Besides cases, a robot's gripper lifts paper slip sheets with four small suction cups on air cylinders. The cups must work outside the gripper's foam pad. This part holds a pair of cylinders; there are two per gripper, 800 a year.

Datum: the middle of the gripper's lid at the part's place, x across the gripper.

- Lid: aluminium, 10 thick and 300 wide, with M8 threads at x ±100.
- Cylinders: upright at x ±195, each with an M20 × 1.5 threaded neck, 18 long, pointing down, and a 28 mm body above. The cups are 52 across.
- Room on the lid: 22 mm to one side of the centre line, where the gripper's beams end, and 33 to the other.
- Load: 18 N from each cylinder and about 0.3 kg of its own weight, shaken at 1 g.
- The gripper's weight comes off the payload.

The loads are tiny, so the cylinders' threads size this part. A neck 18 long wants its full length in metal, which makes the bar 20 thick. At 40 wide it leaves 10 beside the M20 thread, and clears the beam ends by 2.

I saw it from 40 × 20 flat bar of 6061-T6 to 440. That carries it 70 past the lid on each side and leaves 15 of metal beyond each thread. The cups then hang 19 clear of the pad's edge.

Two M8 screws pass through 9 mm holes at ±100 into the lid, which gives them 10 mm of thread. The overhang to each cylinder is 95, and 18 N there would bend nothing.

Bent sheet would be lighter, but would need a nut on each neck. Here four holes, drilled and tapped in one jig, finish the part before it is anodised.

CAD program (FreeCAD, mm):

```python
"""Cup bar."""

import FreeCAD as App
import Part
from FreeCAD import Vector

CLEARANCE = {4: 4.5, 5: 5.5, 6: 6.6, 8: 9, 10: 11, 12: 13.5, 16: 17.5, 20: 22}

CUP_BAR = (440, 40, 20)
CUP_X = 195
CUP_BAR_SCREWS = [Vector(-100, 0, 0), Vector(100, 0, 0)]
CUP_SEATS = [Vector(side * CUP_X, 0, 0) for side in (1, -1)]

length, width, height = CUP_BAR
bar = Part.makeBox(length, width, height, Vector(-length / 2, -width / 2, 0))

holes = [Part.makeCylinder(CLEARANCE[8] / 2, height + 2, p - Vector(0, 0, 1)) for p in CUP_BAR_SCREWS]
holes += [Part.makeCylinder(20 / 2, height + 2, p - Vector(0, 0, 1)) for p in CUP_SEATS]

result = bar.cut(holes)
Part.show(result)
```
